A gear of 12 mm outside diameter and 3.2 mm thickness turns on a 3 mm axle that stands 4.2 mm out of an aluminium floor, with a 0.3 mm chamfer at its tip. This piece keeps the gear on and steadies the axle's free end. From the axle's centre, the tips of two moving racks pass 5 mm to either side, and the gear must reach them. Steel jaws slide across 4.53 mm above the floor. Along the racks there is a free length of 32 mm, with M3 threads in the floor at ±11.2. The gear can push the axle along the racks with 156 N, shared between the floor and this piece. It is greased, and coolant may reach it. Make 300 a year.

The gear must stick out at both sides to meet the racks, so a closed housing won't do. A bridge will: 9.4 mm wide, 0.3 clear of each rack, 31.8 long and 4.3 high, 0.23 below the jaws.

A gap of 13 x 3.4 mm milled from the underside leaves the gear 0.5 mm round its tips and 0.2 mm along the axle. The roof above it is only 0.9 mm thick. It carries the axle in a 3.02 hole: half the load, 78 N on the 3 x 0.5 mm below the axle's chamfer, is 52 MPa. Stainless 303 takes that easily at this thickness and doesn't rust in coolant.

Heads can't stand up under the jaws, so the two M3 screws are countersunk. The feet are 9.4 mm long, enough to keep 1.3 mm of metal round each 6.72 mm head.

CAD program (build123d, mm):

```python
"""Pinion cover."""

from build123d import *

SLIP = 0.02
CLEAR = {2: 2.4, 3: 3.4, 4: 4.5, 5: 5.5, 6: 6.6}
SUNK_HEAD = 6.72  # ISO 10642 M3
RAIL_Z = -29.5
RIB_Z = -33.8
PINION_T = 3.2
PINION_PLAY = 0.1
AXLE_D = 3
BRIDGE = (9.4, 31.8)
BRIDGE_GAP = 13
BRIDGE_SCREWS = [(0, -11.2), (0, 11.2)]
UP = (Align.CENTER, Align.CENTER, Align.MIN)


def turned(*points):
    """A solid of revolution about z through (radius, z) points."""
    with BuildPart() as part:
        with BuildSketch(Plane.XZ):
            with BuildLine():
                Polyline(*points, close=True)
            make_face()
        revolve(axis=Axis.Z)
    return part.part


def stepped(*steps, lead=0):
    """A hole of (diameter, depth) steps, widest first."""
    r = steps[0][0] / 2
    points, top = [(0, 0), (r + lead, 0)], lead
    for d, depth in steps:
        points += [(d / 2, -top)] if top else []
        points += [(d / 2, -depth)]
        top = depth
    return turned(*points, (0, -top))


def countersunk(through):
    return stepped((CLEAR[3], through), lead=(SUNK_HEAD - CLEAR[3]) / 2)


def sink(hole, places, face=Location(), turn=Location()):
    """Takes the hole out of the open part at each place on a face."""
    with Locations(*[face * Pos(*place) * turn for place in places]):
        add(hole, mode=Mode.SUBTRACT)


high = RAIL_Z - RIB_Z
with BuildPart() as cover:
    Box(*BRIDGE, high, align=UP)
    Box(BRIDGE[0], BRIDGE_GAP, PINION_T + 2 * PINION_PLAY, align=UP, mode=Mode.SUBTRACT)
    sink(countersunk(high), BRIDGE_SCREWS, Pos(0, 0, high))
    sink(stepped((AXLE_D + SLIP, high)), [(0, 0, high)])

result = cover.part
```
